- A robot's right ear: it covers the side of the head over the nod axis and should stand out a little from its neighbours.
- Datum: the nod axis in the head's middle, head level; x right, y forward, z up, in mm.
- The head's common surface is about 47 from the centre here. The skull lies 2.8 under it.
- Two M2 threads in flat bosses, 2.5 under that surface, at about (45.5,11.5,-3.5) and (45,-15,-2).
- Neighbouring covers: the crown ends at z = 21 above the axis, and at about 18 at its two lower corners. The face's edge slopes from about y = 21 at z = 6 to y = 15 at z = 16, the rear cover's from about y = -22 at z = 2 to y = -14 at z = 17, and the jaw's, low in front, from about y = 22 at z = -3 to y = 19 at z = -7.
- Dry rooms, no load but a knock in handling.
- Quantity: two a year.

To stand out, the ear's face lies 0.6 mm above the surface of the covers round it. The back stays at their depth, so the wall is 2.6 mm. The screw heads then rise only 0.2 mm above the face.

It fills the gap between crown, face, jaw and rear cover: about 41 mm long and 28 mm high, with its edges rounded by 0.8 mm. The lower edge arches up between two feet, and each foot has one screw on a pad that reaches its boss.

Six tapered slots fan out over the upper half in steps of 30°, from 7.3 to 15 mm from their centre. They widen from 1.1 to 2.4 mm and have 0.5 mm rounded lips. They are there for looks.

I print it in white PLA with the outer side up, so the visible face never touches supports.

The part in build123d (millimetres):

```python
"""Right ear."""

import math
from functools import cache
from build123d import *

WALL = 2
EDGE_R, LIP_R = 0.8, 0.5  # round the covers' edges, and the lips of their slots
HEAD_SEAT = 1.2  # floor of the screw heads' counterbores
BOSS_SEAT = 2.5  # where a cover's pad meets the structure's boss
PAD_D = 5.6
CLEARANCE = {2: 2.4, 2.5: 2.9, 3: 3.4}
COUNTERBORE = {2: 4.3, 3: 6.2}
HEAD_ROWS = [  # about the nod axis, with the head level
    (-44, 6, 66, 56, 2.2, 2.3, 61), (-42, 21, 70, 31, 2.2, 2.4, 46), (-33, 35, 73.5, -2, 2.2, 2.6, 28), (-17, 42.5, 77, -34, 2.4, 2.9, 11.5),
    (1, 47, 75.5, -50, 2.6, 2.9, 2), (21, 47.5, 69, -54, 2.8, 2.7, 2.5), (39, 45, 62.5, -48, 3.1, 2.6, 5), (53, 40.5, 47.5, -31, 3.2, 2.6, 9.5),
    (62, 28.5, 33.5, -9, 3.2, 2.7, 14), (64, 6, 20.5, 10.5, 2.7, 2.6, 15.5)]
EAR_LINE = [(47, 0.5, 19.8), (47, 9, 17.8), (47, 15, 12.5), (46.5, 19, 4.5), (45.5, 19.8, -3), (45, 15, -7.8), (45, 8, -8.2), (45.5, 3.8, -5), (46.5, 3, 1), (47, 0.3, 4.5), (46.5, -2.5, 1),
            (45.5, -4.5, -3.5), (45, -11, -6), (44, -18.5, -6), (44.5, -21.3, -0.5), (46, -17.5, 8), (46.5, -12.5, 14.8), (47, -6, 18.5)]
FACE_SCREWS = [(0, 36.5, 61), (47, 21, 12)]
JAW_SCREWS = [(0, 62, -44), (43.5, 22.5, -10.5)]
CROWN_SCREWS = [(47, 8.5, 23.5), (46, -11.5, 24)]
REAR_SCREWS = [(0, -44.5, 42), (44.5, -25.5, 8.5)]
EAR_SCREWS = [(45.5, 11.5, -3.5), (45, -15, -1.8)]
EAR_PROUD, EAR_CENTRE_Z, EAR_RAYS, EAR_RAY_PITCH = 0.6, -0.5, 6, 30
EAR_RAY = (7.3, 1.1, 15, 2.4)  # radius and width at each end
UP = (Align.CENTER, Align.CENTER, Align.MIN)


def faired(rows, steps):
    """More rows between the given ones, on a smooth curve through them."""
    poles = list(rows)
    for _ in range(20):
        for i in range(1, len(rows) - 1):
            poles[i] = [(6 * v - a - b) / 4 for v, a, b in zip(rows[i], poles[i - 1], poles[i + 1])]
    return [[(1 - t) * a + t * b + t * (1 - t) * ((2 - t) * (p - a) + (1 + t) * (q - b)) for a, b, p, q in zip(rows[i], rows[i + 1], poles[i], poles[i + 1])]
            for i in range(len(rows) - 1) for t in (k / steps for k in range(steps))] + [rows[-1]]


def quadrant(z, half, end, fullness, mid, count):
    """Points of a quarter section, from the widest line round to the centre plane."""
    swell = 3 / (2 + math.cos(math.pi / 2 / count))
    turns = [(math.cos(k * math.pi / 2 / count), math.sin(k * math.pi / 2 / count)) for k in range(count + 1)]
    return [Vector(half * c * r, mid + (end - mid) * s * r, z) for c, s in turns for r in [swell * (abs(c) ** fullness + s ** fullness) ** (-1 / fullness)]]


def both_sides(half):
    """A closed ring from its right half, which starts and ends on the centre plane."""
    return [*half, *((-x, *rest) for x, *rest in map(tuple, half[-2:0:-1]))]


def closed_curve(points, corners):
    """A smooth closed curve along the points, which turns tightly at the corners {index: rounding}."""
    poles = []
    for i, p in enumerate(points):
        before, after = (p + (q - p) * min(corners.get(i, 0) / (q - p).length, 0.35) for q in (points[i - 1], points[(i + 1) % len(points)]))
        poles += [before, p, after] if i in corners else [p]
    return Wire([Edge.make_bspline(poles, range(len(poles) + 1), 3, periodic=True)])


def lofted(rings, depth, corners=None):
    """The solid through the rings of points, its surface moved inward by depth (a size, or a function of the point)."""
    sections = []
    for k, ring in enumerate(rings):
        below, above, moved = rings[max(k - 1, 0)], rings[min(k + 1, len(rings) - 1)], []
        for i, p in enumerate(ring):
            along = (p - ring[i - 1]).normalized() + (ring[(i + 1) % len(ring)] - p).normalized()
            moved.append(p - along.cross(above[i] - below[i]).normalized() * (depth(p) if callable(depth) else depth) * 2 / along.length)
        if k in (0, len(rings) - 1):
            level = sum(p.Z for p in moved) / len(moved)
            moved = [Vector(p.X, p.Y, level) for p in moved]
        sections.append(closed_curve(moved, corners or {}))
    return Solid.make_loft(sections)


def rounded_body(rows, depth=0, steps=3, count=8):
    halves = [quadrant(z, half, back, rear, mid, count)[::-1] + quadrant(z, half, front, fore, mid, count)[1:] for z, half, front, back, fore, rear, mid in faired(rows, steps)]
    return lofted([[Vector(p) for p in both_sides(half)] for half in halves], depth)


@cache
def head_skin(depth=0):
    return rounded_body(HEAD_ROWS, depth)


def wedge(line, apex, axis, reach=170):
    """All that lies within a cover's outline as seen from a point inside the body, so that the cover's edge stands square to its skin."""
    apex, axis, points = Vector(apex), Vector(axis).normalized(), [Vector(p[:3]) for p in line]

    def leg(i, j):
        j %= len(line)
        own, other = (min(line[k][3] / (points[j] - points[i]).length, 0.5) if len(line[k]) > 3 else None for k in (i, j))
        return points[i] + (points[j] - points[i]) * (own or 1 - (other or 0.5))

    def far(*poles):
        depths = [(p - apex).dot(axis) / reach for p in poles]
        poles = [apex + (p - apex) / depth for p, depth in zip(poles, depths)]
        return Edge.make_bezier(*poles, weights=depths) if len(poles) > 2 else Edge.make_line(*poles)

    edges = []
    for i, p in enumerate(points):
        end, start = leg(i, i + 1), leg((i + 1) % len(line), i)
        edges += [far(leg(i, i - 1), p, end)] + ([far(end, start)] if (end - start).length > 0.001 else [])
    return Solid.make_loft([Vertex(apex), Wire(edges)], ruled=True)


def cover_blank(skin, line, apex, axis, edge=EDGE_R):
    """The solid under a cover, with the cover's outer edge rounded."""
    with BuildPart() as blank:
        add(skin)
        add(wedge(line, apex, axis), mode=Mode.INTERSECT)
        flanks = [f for f in blank.faces() if any((Vector(v) - apex).length < 0.01 for v in f.vertices())]
        if edge:
            fillet([e for f in flanks for e in f.edges() if e.distance_to(apex) > 1], edge)
    return blank.part


def seat(skin, point):
    """The place on the skin nearest to the point, with z outward."""
    face = min(skin.faces(), key=lambda f: f.distance_to(point))
    at = face.closest_points(point)[0]
    return Plane(at, z_dir=face.normal_at(at)).location


def seats(skin, points, sides=(1, -1)):
    return [seat(skin, (side * x, y, z)) for x, y, z in points for side in (sides if x else (1,))]


def sunk(places, depth):
    return [place * Pos(0, 0, -depth) for place in places]


@cache
def head_seats():
    return {name: seats(head_skin(), points, sides) for name, points, sides in
            (("Face cover", FACE_SCREWS, (1, -1)), ("Jaw cover", JAW_SCREWS, (1, -1)), ("Crown cover", CROWN_SCREWS, (1, -1)), ("Rear head cover", REAR_SCREWS, (1, -1)),
             ("Right ear", EAR_SCREWS, (1,)), ("Left ear", EAR_SCREWS, (-1,)))}


def screw_seats(places):
    """In a cover: a pad behind, a clearance hole and a counterbore for each M2 screw."""
    with Locations(*sunk(places, BOSS_SEAT)):
        Cylinder(PAD_D / 2, BOSS_SEAT - HEAD_SEAT, align=UP)
        Cylinder(CLEARANCE[2] / 2, 12, mode=Mode.SUBTRACT)
    with Locations(*sunk(places, HEAD_SEAT)):
        Cylinder(COUNTERBORE[2] / 2, 8, align=UP, mode=Mode.SUBTRACT)


def lips(cover, skin):
    """The edges in which the last feature meets the cover's outer skin."""
    return [e for e in cover.edges(Select.NEW) if skin.shell().distance_to(e @ 0.5) < 0.01]


@cache
def make_right_ear():
    inner, narrow, outer, wide = EAR_RAY
    with BuildPart() as ear:
        add(cover_blank(head_skin(-EAR_PROUD), EAR_LINE, (0, 0, 0), (1, 0, 0)))
        add(head_skin(WALL), mode=Mode.SUBTRACT)
        with BuildSketch(Plane.YZ.offset(35)):
            with Locations((0, EAR_CENTRE_Z)):
                with PolarLocations(0, EAR_RAYS, 90 - EAR_RAY_PITCH * (EAR_RAYS - 1) / 2, EAR_RAY_PITCH * EAR_RAYS):
                    Polygon((inner, -narrow / 2), (outer, -wide / 2), (outer, wide / 2), (inner, narrow / 2), align=None)
        extrude(amount=20, mode=Mode.SUBTRACT)
        fillet(lips(ear, head_skin(-EAR_PROUD)), LIP_R)
        screw_seats(head_seats()["Right ear"])
    return ear.part


result = make_right_ear()
```
